A servo motor drives a robot's turntable through this small gear. Measure from the motor's flange along its shaft. The shaft is 35 across, with a shoulder at 4 and its end at 79; it has a 10 × 8 × 56 key, sunk 5, and an M12 thread in its end. The mating gear has module 2.5 and 104 teeth, lies between 54 and 80, and has its axis 162.5 away. The whole motor is lowered through a 76 mm hole with this part already on it. Peak torque is 125 N m, reversing, at up to 2,700 rpm in grease. Quantity: 200 a year.

The centres leave 26 teeth: 2 × 162.5 / 2.5 − 104. The tip is then 70 across and passes the 76 hole. At a pitch radius of 32.5 the teeth see 125 / 0.0325 = 3.85 kN, about 170 MPa over the mating 26 mm with a form factor of 0.35. With reversing load that calls for hardened alloy steel, so I take 42CrMo4 and induction-harden it after hobbing.

The teeth run from 52 to 82, 2 mm past the mating gear at each end. Between them and the shaft's shoulder is a hub of 52, smaller than the tooth root at 58.75, so the hob can run out.

The keyway is broached right through. It leaves 4.6 of wall in the hub at its corners. The key presses on its side with about 52 MPa. The gear ends 3 mm beyond the shaft, so that a washer under the M12 screw clamps the gear and not the shaft.

The part in CadQuery (millimetres):

```python
"""Pinion."""

import math
import cadquery as cq


def polar(radius, angle):
    return (radius * math.cos(math.radians(angle)), radius * math.sin(math.radians(angle)))


SHAFT = 35
KEY_WIDTH, KEY_HEIGHT, KEY_SUNK = 10, 8, 5  # DIN 6885 A, and how deep it sits in its shaft
EDGE = 0.5
SPIGOT = 3
PAD_TOP = 530
MODULE = 2.5
PINION_TEETH = 26
BACKLASH = 0.12
GEAR_UNDER = 450
GEAR_WIDTH = 26
PINION_FACE = (PAD_TOP - GEAR_UNDER - GEAR_WIDTH - 2, PAD_TOP - GEAR_UNDER + 2)
START = SPIGOT + 1
HUB = 52


def turned_blank():
    """The round blank with its bore and its chamfered corners."""
    hub, tip, bore = HUB / 2, MODULE * (PINION_TEETH + 2) / 2, SHAFT / 2
    low, high = PINION_FACE
    return (
        cq.Workplane("XZ")
        .polyline(
            [
                (hub - EDGE, START),
                (hub, START + EDGE),
                (hub, low),
                (tip - EDGE, low),
                (tip, low + EDGE),
                (tip, high - EDGE),
                (tip - EDGE, high),
                (bore + EDGE, high),
                (bore, high - EDGE),
                (bore, START + EDGE),
                (bore + EDGE, START),
            ]
        )
        .close()
        .revolve(360, (0, 0, 0), (0, 1, 0))
    )


def gear_gaps(teeth, start_z, end_z):
    """All that a 20 degree hob takes from the blank; a tooth is centred on +x."""
    pitch = MODULE * teeth / 2
    base, root, tip = pitch * math.cos(math.radians(20)), pitch - 1.25 * MODULE, pitch + MODULE + 0.5
    involute = lambda r: math.tan(math.acos(min(base / r, 1))) - math.acos(min(base / r, 1))
    half_gap = lambda r: math.degrees((math.pi * MODULE / 2 + BACKLASH) / (2 * pitch) + involute(r) - involute(pitch))
    spot = lambda r, side: polar(r, side * half_gap(r))
    middle = (2 * base + tip) / 3
    gap = (
        cq.Workplane("XY", origin=(0, 0, start_z))
        .moveTo(*spot(base, 1))
        .threePointArc(spot(middle, 1), spot(tip, 1))
        .lineTo(*spot(tip, -1))
        .threePointArc(spot(middle, -1), spot(base, -1))
        .lineTo(*spot(root, -1))
        .lineTo(*spot(root, 1))
        .close()
        .extrude(end_z - start_z)
        .val()
    )
    return cq.Workplane("XY").polarArray(0, 180 / teeth, 360, teeth).eachpoint(lambda loc: gap.moved(loc))


# From the axis to the floor of the hub's keyway.
reach = SHAFT / 2 + KEY_HEIGHT - KEY_SUNK + 0.3
keyway = cq.Workplane("XY", origin=(0, 0, START)).box(
    reach, KEY_WIDTH, PINION_FACE[1] - START, centered=(False, True, False)
)

pinion = turned_blank().cut(gear_gaps(PINION_TEETH, *PINION_FACE)).cut(keyway)

result = pinion
```
